- Turns air from a vertical stem into a 4 mm tube, and swivels freely. Heights count from the port face.
- Stem: holds it between faces at 1 and 12.3. Shank 7.4 mm below, 7.9 mm above 9.1. O-rings of 1 mm cord on a 6 mm root at 3.05 and a 6.5 mm root at 10.5.
- A cup seal, 7.8 mm when free, rubs at 5.3 and needs an unbroken wall. Air must enter the stem between 7.4 and 9.1.
- The cylinder's edges rise to 0.5.
- Tube parts, inward from the mouth: sleeve 8 × 2.85 mm with an 8.35 mm barb 1.75 mm deep; 0.35 mm for a grip ring; ring 7.8 × 2.6 mm; seal 6.9 × 1.6 mm.
- Air 1 MPa in the socket, up to 1.6 MPa below the cup seal; 84 N outward on the sleeve; 50 N across the tube, 3.1 mm beyond the mouth.
- 40,000 a year.

The shape, with two crossing bores, is moulded in one piece. Acetal slides well on brass and stretches enough for the barb's groove: 8.4 mm in an 8 mm bore is 5% as it strips off the core.

The swivel bore is 7.5 mm below and 8 mm above. The lower O-ring and cup seal thus pass the air window in the wide part, without being cut. The sealing bores have no draft; the ring's outside has 0.6° each way from the socket's axis, where the mould parts. The ring spans 1.1 to 12.2, with 0.1 mm of play at each end.

The socket's axis is at 6.8, so its 10 mm outside clears the cylinder's edges by 1.2 mm at worst. Only the upper half of the 3.2 mm passage breaks into the ring, which keeps the wall whole where the cup seal rubs. The 7 mm neck round the 4.2 mm tube bore is the weak section: 50 × 13.4 / 29 = 23 MPa.

The model, in CadQuery:

```python
"""Elbow. The ring is drafted both ways from the socket's axis, where the mould parts."""

from math import radians, tan
import cadquery as cq

LEAD_IN = 0.3
WASHER_THICKNESS = 1
HEXAGON_BOTTOM = 12.3
LOWER_BORE = 7.5
UPPER_BORE = 8
CHECK_GROOVE_TOP = 7
ELBOW_D, ELBOW_END_PLAY, ELBOW_EDGE_R, DRAFT = 10, 0.1, 0.3, 0.6
ELBOW_BOTTOM, ELBOW_TOP = WASHER_THICKNESS + ELBOW_END_PLAY, HEXAGON_BOTTOM - ELBOW_END_PLAY
BORE_STEP = (CHECK_GROOVE_TOP - 0.45, CHECK_GROOVE_TOP)  # the cone between the two bores
BORE_MOUTH_D, BORE_MOUTH_DEPTH = 8.5, 0.45  # leads the upper O-ring in
SOCKET_HEIGHT, SOCKET_D, SOCKET_START, SOCKET_END = 6.8, 10, 8.3, 16.3
NECK_D, NECK_END, NECK_BLEND = 7, 7.1, 0.6
TUBE_BORE = 4.2  # for 4 mm air tube
TUBE_STOP, PASSAGE_D = 5.4, 3.2
SILL_AT = 4.6  # only the passage's upper half goes on through the ring, so the check seal has a whole wall
TUBE_SEAL_SEAT_D, TUBE_SEAL_AT = 6.6, 8.4
SLEEVE_SEAT_D, BACK_RING_AT = 8, 10.5
SLEEVE_BARB_D, SLEEVE_BARB_AT, SLEEVE_BARB_LAND = 8.35, 1.75, 0.2  # it snaps into the socket's groove, and leaves the wall unstrained
SOCKET_GROOVE_D, SOCKET_GROOVE_LEAD = 8.4, 0.6


def half_section(*corners):
    """The half section of a round piece, from (diameter, z) corners."""
    return cq.Workplane("XZ").polyline([(d / 2, z) for d, z in corners]).close()


SOCKET = cq.Location((0, 0, SOCKET_HEIGHT), (0, 90, 0))  # z along the socket


def taper(length):
    """What the draft adds to a diameter over this length."""
    return 2 * length * tan(radians(DRAFT))


def swivel_bore():
    """The bore of the elbow's ring from bottom to top, as (diameter, z). The two cores meet under the cone."""
    low, high = BORE_STEP
    return [(LOWER_BORE, ELBOW_BOTTOM), (LOWER_BORE, low), (UPPER_BORE, high), (UPPER_BORE, ELBOW_TOP - BORE_MOUTH_DEPTH), (BORE_MOUTH_D, ELBOW_TOP)]


def socket_bore():
    """The steps inside the socket from the sill outward, as (diameter, distance). The groove's catch slopes at 45 degrees, so that it strips off its core."""
    catch = SOCKET_END - SLEEVE_BARB_AT
    groove_start, groove_end = catch - SLEEVE_BARB_LAND, catch - (SOCKET_GROOVE_D - SLEEVE_BARB_D) / 2
    return [(PASSAGE_D, SILL_AT), (PASSAGE_D, TUBE_STOP), (TUBE_BORE, TUBE_STOP),
            (TUBE_BORE + taper(TUBE_SEAL_AT - TUBE_STOP), TUBE_SEAL_AT - LEAD_IN), (TUBE_BORE + LEAD_IN, TUBE_SEAL_AT),
            (TUBE_SEAL_SEAT_D, TUBE_SEAL_AT), (TUBE_SEAL_SEAT_D, BACK_RING_AT - LEAD_IN), (TUBE_SEAL_SEAT_D + LEAD_IN, BACK_RING_AT), (SLEEVE_SEAT_D, BACK_RING_AT),
            (SLEEVE_SEAT_D, groove_start - SOCKET_GROOVE_LEAD), (SOCKET_GROOVE_D, groove_start), (SOCKET_GROOVE_D, groove_end),
            (SLEEVE_SEAT_D, catch + (SLEEVE_BARB_D - SLEEVE_SEAT_D) / 2), (SLEEVE_SEAT_D, SOCKET_END - LEAD_IN), (SLEEVE_SEAT_D + LEAD_IN, SOCKET_END)]


def socket_room():
    """The socket's bore and the half-round window that leads from it into the ring, along z."""
    r = PASSAGE_D / 2
    window = cq.Workplane("XY").moveTo(0, -r).threePointArc((-r, 0), (0, r)).close().extrude(SILL_AT)
    return half_section((0, SILL_AT), *socket_bore(), (0, SOCKET_END)).revolve().union(window)


outside = [(ELBOW_D - taper(abs(z - SOCKET_HEIGHT)), z) for z in (ELBOW_BOTTOM, SOCKET_HEIGHT, ELBOW_TOP)]
ring = half_section((0, ELBOW_BOTTOM), *outside, (0, ELBOW_TOP)).revolve()
ring = ring.faces("<Z or >Z").edges().fillet(ELBOW_EDGE_R)
socket = half_section((0, 0), (NECK_D, 0), (NECK_D, NECK_END), (SOCKET_D, SOCKET_START), (SOCKET_D, SOCKET_END), (0, SOCKET_END)).revolve()

elbow = ring.union(socket.val().moved(SOCKET))
elbow = (
    elbow.edges("%CIRCLE")
    .filter(lambda e: any(abs(e.Center().x - x) < 1e-3 for x in (NECK_END, SOCKET_START)))
    .fillet(NECK_BLEND)
)
elbow = elbow.edges("%BSPLINE").fillet(NECK_BLEND)
elbow = elbow.cut(half_section((0, ELBOW_BOTTOM), *swivel_bore(), (0, ELBOW_TOP)).revolve())
elbow = elbow.cut(socket_room().val().moved(SOCKET))

result = elbow
```
